This piece closes the rear of a motor drive's cable entry and carries the incoming cables. 2,000 a year.

Datum: x from the middle, y back from the front cover's face, z up from the piece's underside.

- It is riveted between two side panels, inner faces 458 mm apart, with 4 mm rivets at y 35 and 135, z 13.
- It lies between the cover seats at y 2.7 and a deck at y 162.
- Nine power cables at 43 mm pitch, centred on x 0, are laid in from the front with lugs on, anywhere from y 30 to 74. They carry up to 220 A; steel must not ring a single one.
- A separate sheet, 418 wide and reaching back to y 73.5, closes the front afterwards. It rests on top, held by M4 screws from below at x ±201, y 20 and 60. Three notches in its rear edge, 113 wide and from y 30 back, each let through the three cables of one circuit.
- Each cable is strapped at y 74 and pulls down with up to 20 N.
- Two earth cables pass grommets for 30 mm holes at x ±172, y 100.
- Indoor cabinet air.

Cables that arrive with lugs on can't be threaded, so the plate is open to the front over 376 mm. That also leaves no steel ring round any one power cable; the separate sheet closes the gap round three at a time, the cables of one circuit, whose currents cancel.

I make it from 2 mm galvanised steel, laser-cut and bent. The rear edge of the opening folds up into a rail 30 mm high, its face at y 74. Two 3 × 9 mm slots behind each cable take a strap. Nine cables pull with 180 N over 372 mm, and the side panels bear it 458 mm apart, a moment of 90 × 229 − 90 × 93 = 12,200 N mm. Through the slots the rail's own section modulus is about 240 mm³, so the stress is near 51 N/mm². At the rail's ends, 43 mm from the sides, the flat plate alone carries 90 × 43 = 3,900 N mm. Between the relief slot and the rear edge, less the earth hole, it is 70 mm wide there: 70 × 2² / 6 = 47 mm³, so about 83 N/mm². The steel yields above 140 N/mm², so both hold.

Small relief slots end the rail's fold beside the flat plate. Side flanges 22 mm high take the rivets. The plate stops 0.5 mm short of the deck, so the two never fight for position. The M4 holes are 4.5 mm.

The model, in CadQuery:

```python
"""Entry plate."""

import cadquery as cq


def grid(xs, ys):
    return [(x, y) for y in ys for x in xs]


def pair(half):
    return (-half, half)


def row(count, pitch, middle=0):
    return [middle + (k - (count - 1) / 2) * pitch for k in range(count)]


def around(centres, offsets):
    return [(x + u, y + v) for x, y in centres for u, v in offsets]


CLEAR = {2.2: 2.4, 2.5: 2.8, 2.9: 3.2, 3: 3.4, 4: 4.5, 4.2: 4.5, 5: 5.5, 6: 6.6, 8: 9, 10: 11}
RIVET_HOLE = 4.1
WIDTH = 465
SHEET = 1.5
PLATE_T = 2
CASE_X = 230.5
INNER_X = CASE_X - SHEET
LAP = 22
DECK_Y = 162
TOP_FRONT_Y = 3
ENTRY_Z = 4
ENTRY_RIVETS = grid([35, 135], [ENTRY_Z + 13])
ENTRY_X, RAIL_Y, RAIL_H, RAIL_SLOT, RAIL_SLOT_X, RAIL_SLOT_Z = 188, 74, 30, (3, 9), pair(8), 19  # cables and their screens are strapped to the rail
COMB_SCREWS = grid(pair(201), (20, 60))
EARTH_ENTRIES, EARTH_ENTRY = grid(pair(172), [100]), 30  # keeps the earth cables out of a wrench's way to the bolts at x ±200 that fix the drive to the wall
POLE_PITCH = 43
POLE_X = dict(zip(("R", "S", "T", "N", "P1", "P", "U", "V", "W"), row(9, POLE_PITCH)))


def flange(workplane, at, inward, height, t):
    """The section of a flange on a plate lying on Z = 0, its outside at `at`, with a square bend of inside radius t."""

    def x(distance):
        return at + inward * distance

    return (
        workplane.moveTo(x(2.5 * t), 0)
        .lineTo(x(2 * t), 0)
        .tangentArcPoint((x(0), 2 * t), relative=False)
        .lineTo(x(0), height)
        .lineTo(x(t), height)
        .lineTo(x(t), 2 * t)
        .tangentArcPoint((x(2 * t), t), relative=False)
        .lineTo(x(2.5 * t), t)
        .close()
    )


limits = (TOP_FRONT_Y, DECK_Y - 0.5)
notch_y = RAIL_Y + 2 * PLATE_T

plate = (
    cq.Workplane("XY")
    .moveTo(0, sum(limits) / 2)
    .rect(2 * (INNER_X - 2 * PLATE_T), limits[1] - limits[0])
    .extrude(PLATE_T)
    .moveTo(0, notch_y / 2)
    .rect(2 * ENTRY_X, notch_y)
    .cutBlind(PLATE_T)
    .pushPoints(grid(pair(ENTRY_X - PLATE_T / 2), [notch_y]))
    .slot2D(3 * PLATE_T, PLATE_T, 90)
    .cutBlind(PLATE_T)
    .pushPoints(EARTH_ENTRIES)
    .circle(EARTH_ENTRY / 2)
    .cutBlind(PLATE_T)
    .pushPoints(COMB_SCREWS)
    .circle(CLEAR[4] / 2)
    .cutBlind(PLATE_T)
)

# the rail and its slots
rail = flange(cq.Workplane("YZ"), RAIL_Y, 1, RAIL_H, PLATE_T).extrude(ENTRY_X - PLATE_T, both=True)
rail_slots = (
    cq.Workplane("XZ", origin=(0, RAIL_Y + PLATE_T, 0))
    .pushPoints(around(grid(POLE_X.values(), [RAIL_SLOT_Z]), grid(RAIL_SLOT_X, [0])))
    .rect(*RAIL_SLOT)
    .extrude(PLATE_T)
    .edges("|Y")
    .fillet(1)
)
plate = plate.union(rail).cut(rail_slots)

# the two flanges by which the plate is riveted between the sides
for side in (-1, 1):
    lap = flange(cq.Workplane("XZ", origin=(0, limits[1], 0)), side * INNER_X, -side, LAP, PLATE_T)
    plate = plate.union(lap.extrude(limits[1] - limits[0] - 5))

rivets = (
    cq.Workplane("YZ")
    .pushPoints([(y, z - ENTRY_Z) for y, z in ENTRY_RIVETS])
    .circle(RIVET_HOLE / 2)
    .extrude(WIDTH, both=True)
)

result = plate.cut(rivets)
```
